In a hydraulic breaker a piston strikes about 1,100 times a minute at up to 8 m/s. This part guides the piston's upper shaft and separates the oil from the nitrogen above it.

Datum: the joint face between cylinder block and gas head.
- Piston: 52.95 mm shaft; below it a 59.95 mm collar, which at its highest comes to 49 mm from the datum and must be slowed over the last 10 mm.
- Block: 72 mm bore, with a recess 80.4 mm wide and 8 mm deep at the joint. The main oil passage starts 59 mm down. A 7 mm passage to the return line opens 26 mm down.
- Gas head: flat, with a 68 mm chamber; it holds the part down.
- Oil at 13 MPa below, nitrogen at 1.3 MPa and more above.
- Seals must be replaceable.
- 60 a year.

A fast steel shaft needs a bearing that won't seize, so I turn the whole carrier from phosphor bronze. It is 59 mm long, up to the oil passage, with an 80 mm rim that the gas head clamps.

The inside works in stages from the oil upward. A 10 mm pocket, 60.1 mm wide, takes the collar with 0.15 mm of play, and the trapped oil slows it. Next, a 20 mm land with 0.05 mm of play guides the shaft and throttles the leak. A groove with 4 mm cross holes leads what passes to the return line, so the step seal and the cup seal above see little pressure.

Outside, O-rings stand on both sides of the drain groove, and a step in the rim takes the gas chamber's ring. The oil lifts the carrier with 13 MPa on 1,865 mm², or 24 kN. The face left between chamber and step, about 550 mm², bears that at 44 MPa.

CAD program (CadQuery, mm):

```python
"""Upper carrier. z = 0 is the joint face with the gas head; Z points down, toward the oil."""

import cadquery as cq

LEAD_IN = 0.5
HAMMER_BORE = 60
HAMMER_TOP_D = 53
HAMMER_PLAY = 0.05
CARRIER_D, CARRIER_L, CARRIER_RIM_D, CARRIER_RIM_H, CUSHION_H, CUSHION_PLAY = 72, 59, 80, 8, 10, 0.1
CUP_AT = 3
STEP_SEAL_AT = 12
STEP_SEAL_W = 4
CARRIER_RINGS_AT = (16, 32)
LEAK_AT, LEAK_W, LEAK_H, LEAK_HOLE = 26, 6, 1.5, 4
RING_SQUEEZE = 0.2
SEAL_W = 6
SEAL_H = 4
CORD = 3


def groove(face, floor, start, width):
    return [(face, start), (floor, start), (floor, start + width), (face, start + width)]


GAS_RING_D, GAS_RING_H = 73, (1 - RING_SQUEEZE) * CORD
shaft = HAMMER_TOP_D

r, hole, rim, step = (CARRIER_D - HAMMER_PLAY) / 2, shaft / 2, CARRIER_RIM_D / 2, GAS_RING_D / 2
cushion, floor, leak = (HAMMER_BORE + CUSHION_PLAY) / 2, CARRIER_L - CUSHION_H, (LEAK_AT - LEAK_W / 2, LEAK_W)
first, second = (groove(r, CARRIER_D / 2 - GAS_RING_H, at, 4) for at in CARRIER_RINGS_AT)
seals = [*groove(hole, hole + SEAL_H, CUP_AT, SEAL_W), *groove(hole, hole + SEAL_H, STEP_SEAL_AT, STEP_SEAL_W), *groove(hole, hole + LEAK_H, *leak)]
ring = (
    cq.Workplane("XZ")
    .polyline([(hole + LEAD_IN, 0), (step, 0), (step, GAS_RING_H), (rim, GAS_RING_H), (rim, CARRIER_RIM_H), (r, CARRIER_RIM_H),
               *first, *groove(r, r - LEAK_H, *leak), *second, (r, CARRIER_L - LEAD_IN), (r - LEAD_IN, CARRIER_L),
               (cushion, CARRIER_L), (cushion, floor), (hole + LEAD_IN, floor), (hole, floor - LEAD_IN), *seals[::-1], (hole, LEAD_IN)])
    .close()
    .revolve(360, (0, 0, 0), (0, 1, 0))
)
leak_holes = (
    cq.Workplane("YZ", origin=(0, 0, LEAK_AT))
    .circle(LEAK_HOLE / 2)
    .extrude(CARRIER_RIM_D / 2, both=True)
)

result = ring.cut(leak_holes)
```
